The fixed axle of a geared wheel motor, with the motor inside and the wheel turning outside. Positions in mm outward from the mounting face.

- Rear cover: meets it at 14, six M5 screws on a 112 circle. Its O-ring, 82 x 2, lies in the housing round the brake cup's flange, which is 81.9 across.
- Wheel bearings, bore 80: at 35–45 and 57–67. Their inner rings stand still.
- Seal track ring, bore 80: at 25–35.
- Wheel hub, bore 99.97: turns round the housing from 23 outward, with a lip seal at 26–35.
- Stator, 70 across: at 46.5–64.5, glued, sheds heat here.
- Brake cup, 70.4 across: enters from the rear; flange seat at 15.6, three M3 on a 76 circle.
- Rotor bearing, 19 across: at 64.5–70.5; its 8 mm shaft passes on outward.
- Three planet gears, 36 across, on a 25.5 radius beyond 76. Their 8 mm pins stand still and push 940 N each; a plate at 85.5 holds the far ends.
- Kerb strikes push the wheel with 2.4 kN, at 99.
- Gear grease must not reach the motor.
- 600 a year.

Nearly every interface is round and on one axis, so I turn the housing from 6061-T6 and mill the rest. Aluminium carries the stator's heat away and is light.

The bearings' inner rings stand still, so they may slide on: the seats are 79.96 mm, with a circlip groove outboard. The track ring's seat is 80.06 mm, a press fit. The wall under these seats is about 4.7 mm, and a kerb strike loads it to 9 MPa. The rear flange is 8 mm thick, with lobes for the six M5 screws.

A 5.5 mm end wall separates motor and gears. It has a 14 mm pocket for a shaft seal, and the pin holes are blind, 4.3 mm deep. Half of each pin's load on 8 x 4 mm is 15 MPa.

Three posts, 9.5 mm high, are left standing between 38 mm planet pockets. They carry the plate, each with a 5 mm dowel hole for the torque and two M3 holes. The pin and dowel holes are finished through plate and housing together, and the two stay a pair; bored apart, three pins and three dowels would not all go in.

CAD program (CadQuery, mm):

```python
"""Motor housing. The fixed axle: it holds the stator inside, the wheel's bearings outside, and the second stage's planets on its nose."""

from math import cos, dist, hypot, radians, sin
import cadquery as cq

LEAD_IN = 0.5
RUNNING = 0.04
SLIDING = 0.02
FLANGE_D, LOBE_R, LOBE_PCD, LOBES = 108, 8, 112, 6
BACK_T = 14
BACK_ROOM = 82
FLANGE_Z, BRAKE_BORE, WALL_Z, NOSE_Z, NOSE_HOLE, BOSS_D = 22, 70.5, 70.5, 76, 12, 28
COLLAR_D, COLLAR_Z = 99, 25  # it reaches into the wheel hub's mouth: a labyrinth, packed with grease, ahead of the lip seal
WEAR_TIGHT = 0.06
ROTOR_SEAL_D = 14
NOSE_LIP = 1
MAIN_BORE = 80
MAIN_W = 10
MAIN_Z = (35, 57)
CLIP_GROOVE, CLIP_SLOT = 76.5, 2.65  # DIN 471
SMALL_OD = 19
SMALL_Z = (36.5, 64.5)
CUP_PCD = 76
CUP_SCREWS = 3
STATOR_D = 70
STATOR_Z = 64.5
STACK = 18
MODULE = 1
SUN_TEETH = 17
PLANET_TEETH = 34
PLANET_R = MODULE * (SUN_TEETH + PLANET_TEETH) / 2
PIN_D = 8
PIN_FOOT = 4
CAGE_D, CAGE_BORE, CAGE_H, CAGE_POCKET = 74, 44, 9.5, 38  # three posts of the housing stand between the planets and carry the plate that holds the pins' far ends
CAGE_PCD = 62
CAGE_SPREAD = 14
DOWEL_D = 5
CORD_DEPTH = 1.6
CORD_SLOT = 2.7


def polar(radius, angle):
    return radius * cos(radians(angle)), radius * sin(radians(angle))


def chamfered(points):
    """A closed row of points; a third number breaks that corner."""
    out = []
    for before, p, after in zip([points[-1], *points], points, [*points[1:], points[0]]):
        out += [tuple(a + (b - a) * p[2] / dist(p[:2], q[:2]) for a, b in zip(p[:2], q[:2])) for q in (before, after)] if len(p) > 2 else [p]
    return out


def turned(points):
    """A turned piece, from the (diameter, z, chamfer) of its half section."""
    section = chamfered([(p[0] / 2, *p[1:]) for p in points])
    return cq.Workplane("XZ").polyline(section).close().revolve(360, (0, 0), (0, 1))


def circle_of(pcd, count, start=0):
    return [polar(pcd / 2, start + 360 * k / count) for k in range(count)]


LOBE_POINTS = circle_of(LOBE_PCD, LOBES, 90)
PIN_POINTS = circle_of(2 * PLANET_R, 3)
LOBE_BLEND = 7


def in_lobe_corner(edge):
    """Whether an upright edge lies where a lobe meets the flange's rim."""
    x, y, _ = edge.Center().toTuple()
    return abs(hypot(x, y) - FLANGE_D / 2) < 0.01 and min(dist((x, y), p) for p in LOBE_POINTS) < LOBE_R + 0.01


def lobed_flange(z, thickness):
    return (
        cq.Workplane("XY", origin=(0, 0, z))
        .circle(FLANGE_D / 2)
        .extrude(thickness)
        .pushPoints(LOBE_POINTS)
        .circle(LOBE_R)
        .extrude(thickness)
        .edges("|Z")
        .filter(in_lobe_corner)
        .fillet(LOBE_BLEND)
    )


MAIN_SEAT = MAIN_BORE - RUNNING
SMALL_POCKET = SMALL_OD + SLIDING / 2
CLIP_Z, STATOR_SEAT, WINDING_ROOM = MAIN_Z[1] + MAIN_W, STATOR_D + 0.05, STATOR_D - 2
CUP_Z, CUP_RECESS = BACK_T + CORD_DEPTH, BACK_ROOM + 2 * CORD_SLOT  # the back's O-ring lies round the cup's flange
CUP_POINTS, CUP_DEEP = circle_of(CUP_PCD, CUP_SCREWS, -90), 9.5
WEAR_SEAT, ROTOR_SEAL_Z, CAGE_Z = MAIN_BORE + WEAR_TIGHT, NOSE_Z - NOSE_LIP, NOSE_Z + CAGE_H
DOWEL_POINTS = circle_of(CAGE_PCD, 3, 60)
CAGE_POINTS, CAGE_DEEP = [p for hand in (-1, 1) for p in circle_of(CAGE_PCD, 3, 60 + hand * CAGE_SPREAD)], 10
PIN_DEEP = PIN_FOOT + 0.3  # the pin, dowel and screw holes in the nose are blind, so that no grease gets through
HOUSING_OUT = [
    (0, FLANGE_Z), (COLLAR_D, FLANGE_Z), (COLLAR_D, COLLAR_Z, 0.3), (WEAR_SEAT, COLLAR_Z), (WEAR_SEAT, MAIN_Z[0] - 1), (MAIN_SEAT, MAIN_Z[0]),
    (MAIN_SEAT, CLIP_Z), (CLIP_GROOVE, CLIP_Z), (CLIP_GROOVE, CLIP_Z + CLIP_SLOT), (MAIN_SEAT, CLIP_Z + CLIP_SLOT), (MAIN_SEAT, NOSE_Z, LEAD_IN), (CAGE_D, NOSE_Z), (CAGE_D, CAGE_Z, LEAD_IN),
    (0, CAGE_Z),
]
HOUSING_IN = [
    (0, CAGE_Z),
    (CAGE_BORE, CAGE_Z), (CAGE_BORE, NOSE_Z), (NOSE_HOLE, NOSE_Z), (NOSE_HOLE, ROTOR_SEAL_Z), (ROTOR_SEAL_D, ROTOR_SEAL_Z), (ROTOR_SEAL_D, WALL_Z, 0.3), (SMALL_POCKET, WALL_Z), (SMALL_POCKET, SMALL_Z[1], LEAD_IN),
    (STATOR_SEAT, STATOR_Z), (STATOR_SEAT, STATOR_Z - STACK - 2), (BRAKE_BORE, STATOR_Z - STACK - 3), (BRAKE_BORE, CUP_Z, 0.3), (CUP_RECESS, CUP_Z), (CUP_RECESS, BACK_T),
    (0, BACK_T),
]

base = cq.Workplane("XY")
winding = cq.Workplane("XY", origin=(0, 0, STATOR_Z))
top = cq.Workplane("XY", origin=(0, 0, CAGE_Z))

housing = lobed_flange(BACK_T, FLANGE_Z - BACK_T).union(turned(HOUSING_OUT)).cut(turned(HOUSING_IN))
housing = housing.copyWorkplane(winding).circle(WINDING_ROOM / 2).circle(BOSS_D / 2).cutBlind(WALL_Z - STATOR_Z)
housing = (
    housing.copyWorkplane(base)
    .pushPoints(LOBE_POINTS).circle(5 / 2).cutBlind(FLANGE_Z)
    .pushPoints(CUP_POINTS).circle(3 / 2).cutBlind(CUP_Z + CUP_DEEP)
)
housing = (
    housing.copyWorkplane(top)
    .pushPoints(PIN_POINTS).circle(CAGE_POCKET / 2).cutBlind(-CAGE_H)
    .pushPoints(PIN_POINTS).circle(PIN_D / 2).cutBlind(-CAGE_H - PIN_DEEP)
    .pushPoints(DOWEL_POINTS).circle(DOWEL_D / 2).cutBlind(-CAGE_DEEP)
    .pushPoints(CAGE_POINTS).circle(3 / 2).cutBlind(-CAGE_DEEP)
)

result = housing
```
